The dummy camera on an exhibit has a dark acrylic window at the front of its barrel. The window lies in a recess in a metal ring, and this part keeps it there from behind.

- View opening in the ring: Ø112 mm. Nothing may show inside it.
- Window: Ø116, 3 mm thick, 38 g. Its recess is 3.3 mm deep, so it sits just below the ring's rear face.
- The ring has three M3 threads, 5 mm deep, evenly spaced on a 62 mm radius.
- The part must come out backward through a Ø133.5 bore when the window is changed.
- It carries the window's weight and the jolts of a van, and must not mark the acrylic.
- Two a year are needed.

A flat ring does this. Its bore is Ø113, and laps the window by 1.5 mm all round. A bore of Ø112, the same as the view opening, would leave no room for play: an M3 screw in a 3.4 mm hole lets the ring shift 0.2 mm, and its edge would then show in the opening by as much. The larger bore sets the edge back 0.5 mm a side, so it stays hidden with 0.3 mm to spare. The outside is Ø132.5, which leaves 0.5 mm a side in the bore that it has to pass.

That makes the ring 9.75 mm wide. The three 3.4 mm screw holes keep 2.5 mm of material outside them and 3.8 mm inside.

I choose black acetal, 2 mm thick. It is softer than a metal ring against the acrylic, and it is black right through, so it needs no paint and throws no glint through the dark window. The load is under half a newton at rest, so strength doesn't matter. An M3 × 6 screw leaves 4 mm in the ring's thread. Laser cutting gives the whole shape in one pass.

The model, in CadQuery:

```python
"""Large retainer."""

import cadquery as cq

TUBE = 144
APERTURE = 112
BARREL_WALL = 2
RETAINER_T = 2
RETAINER_SETBACK = 0.5  # from the view opening's edge to the bore's, so that the screws' play never brings it into view
BARREL_GAP = 0.5
CLEAR = {3: 3.4, 4: 4.5, 5: 5.5, 6: 6.6, 8: 9}

spigot_radius = TUBE / 2 - BARREL_WALL - BARREL_GAP / 2

result = (
    cq.Workplane("XY")
    .circle(min(APERTURE / 2 + 14, spigot_radius - 3.5))
    .circle(APERTURE / 2 + RETAINER_SETBACK)
    .polarArray(APERTURE / 2 + 6, 90, 360, 3)
    .circle(CLEAR[3] / 2)
    .extrude(RETAINER_T)
)
```
